When a wafer cassette cradle lies back, two level arms point at the operator. Each arm needs a marker at its tip, standing out beyond it, so that the operator sees where the cassette goes in.

Datum: midway between two M3 threads in the arm's outer side face, 15 mm apart across the arm.

- The arm's tip is 5.5 mm beyond the datum, and the arm is 32 mm wide there.
- The threads are 5 mm deep.
- The marker may reach 140 mm beyond the tip before it obstructs the aisle.
- Gloves, sleeves and cassettes brush past it; expect 30 N sideways at its end.
- It is wiped with alcohol.
- The same piece fits both arms. 200 a year.

To be seen and to survive knocks, the marker is a plain blade of 4 mm stainless 304, laser-cut. It is 33 mm wide, about as wide as the arm, and reaches 76.5 mm beyond the tip. The end is a full half circle, so no corner can catch a glove.

Two countersunk M3 screws leave the outer face smooth. Their cones take 1.86 mm of the 4 mm thickness. Pushed sideways with 30 N, the blade bends most across these holes: 30 × 82 / (19.6 × 4² / 6) = 47 MPa, counting only the width left between the cones' mouths.

The blade runs 8 mm back past the screws, which gives them a lever against being pulled out. It is symmetrical, so one shape serves left and right.

CAD program (CadQuery, mm):

```python
"""Tab."""

import cadquery as cq

CLEAR = {3: 3.4, 4: 4.5, 5: 5.5, 6: 6.6, 8: 9}  # clearance holes to ISO 273
SUNK_HEAD = 2.24  # a countersunk head's diameter over its thread's
TAB_W = 33
TAB_L = 90
TAB_T = 4
TAB_BELOW = 8
TAB_PITCH = 15

half, top = TAB_W / 2, TAB_L - TAB_BELOW

tab = (
    cq.Workplane("XY")
    .moveTo(-half, -TAB_BELOW)
    .lineTo(half, -TAB_BELOW)
    .lineTo(half, top - half)
    .threePointArc((0, top), (-half, top - half))
    .close()
    .extrude(TAB_T)
    .edges("|Z")
    .edges("<Y")
    .fillet(1)
)

tab = (
    tab.faces(">Z")
    .workplane(origin=(0, 0, TAB_T))
    .pushPoints([(-TAB_PITCH / 2, 0), (TAB_PITCH / 2, 0)])
    .cskHole(CLEAR[3], SUNK_HEAD * 3, 90)
)

result = tab
```
